The standing core of a drone's outrunner motor: it holds the windings and both bearings. Datum: the housing's top face, z up along the shaft; mm.
- Housing below: a 30.1 hole, and M4 screws on a 38 circle that reach 8 above the face.
- Bearings, 24 x 12 x 6: the lower one's underside lies at z = -2, the upper one's top at z = 29. The rotor hangs on the lower inner ring and lifts with 132 N.
- Stator: 52 bore, 20 high, from z = 9 to 29; its coils reach down to z = 6. Peak torque 5.7 N m.
- The rotor's rim, 91 across, turns above z = 7 at 4,100 rpm.
- Cooling air must come in from below beside the housing, which is 58 wide. Three leads leave 35.5 from the axis.
- Used in drifting spray, 1,200 a year.

Both bearing seats and the stator's seat must share one axis, so this is a lathe part, turned from 6061-T6 and finished on the mill.

The lower bearing pushes up on a shoulder of 21 mm bore, which takes the 132 N straight into metal. The bearing centres lie 25 mm apart, as far as the given faces allow.

The stator is bonded on a 52 mm carrier against a step at z = 9. Peak torque puts 5.7 / 0.026 = 219 N on 3,270 mm² of bond, only 0.07 MPa. So the carrier can be light: a ring-shaped hollow from z = 11 up leaves a 2 mm wall under the stator and 3 mm round the bearings. Below it stays 11 mm of solid for the M4 threads.

The disc is 88 mm across and 4 mm thick, 2 mm under the coils. Of its twelve 10 mm holes, those beside the housing let in air and one passes the leads.

The part in build123d (millimetres):

```python
"""Motor base."""

from math import cos, radians, sin
from build123d import *

LEAD_IN = 0.5
BASE_D, BASE_T, PILOT_D, PILOT_H = 88, 4, 30, 2
STATOR_H = 20
STATOR_Z = 9
CARRIER_D = 52
SEAT_D = 56
BEARING_D = 24
BEARING_W = 6
SHOULDER_D = 21
BEARING_SEAT = BEARING_D - 0.01  # M7
HOLLOW_IN, HOLLOW_OUT, HOLLOW_Z = 30, 48, 11
VENTS, VENT_D, VENT_R = 12, 10, 35.5
MOTOR_PCD = 38
BELL_Z = STATOR_Z + STATOR_H
CUT = Mode.SUBTRACT


def polygon(points):
    area = sum(a[0] * b[1] - b[0] * a[1] for a, b in zip(points, [*points[1:], points[0]]))
    return Face(Wire.make_polygon(points if area > 0 else points[::-1]))


def about_z(points):
    """A half section (radius, z) to revolve about Z."""
    return Plane.XZ * polygon(points)


def circle_of(d, count, start=45):
    return [(d / 2 * cos(radians(start + 360 * k / count)), d / 2 * sin(radians(start + 360 * k / count))) for k in range(count)]


seat, lower, upper = BEARING_SEAT / 2, BEARING_W - PILOT_H, BELL_Z - BEARING_W
with BuildPart() as base:
    revolve(about_z([(seat + LEAD_IN, -PILOT_H), (PILOT_D / 2 - LEAD_IN, -PILOT_H), (PILOT_D / 2, LEAD_IN - PILOT_H), (PILOT_D / 2, 0), (BASE_D / 2, 0), (BASE_D / 2, BASE_T),
                     (SEAT_D / 2, BASE_T), (SEAT_D / 2, STATOR_Z), (CARRIER_D / 2, STATOR_Z), (CARRIER_D / 2, BELL_Z - LEAD_IN), (CARRIER_D / 2 - LEAD_IN, BELL_Z),
                     (seat + LEAD_IN, BELL_Z), (seat, BELL_Z - LEAD_IN), (seat, upper), (SHOULDER_D / 2, upper), (SHOULDER_D / 2, lower), (seat, lower), (seat, LEAD_IN - PILOT_H)]))
    with BuildSketch(Plane.XY.offset(HOLLOW_Z)):
        Circle(HOLLOW_OUT / 2)
        Circle(HOLLOW_IN / 2, mode=CUT)
    extrude(amount=BELL_Z, mode=CUT)
    with PolarLocations(VENT_R, VENTS):
        Hole(VENT_D / 2)
    with Locations(*circle_of(MOTOR_PCD, 4)):
        Hole(4 / 2)

result = base.part
```
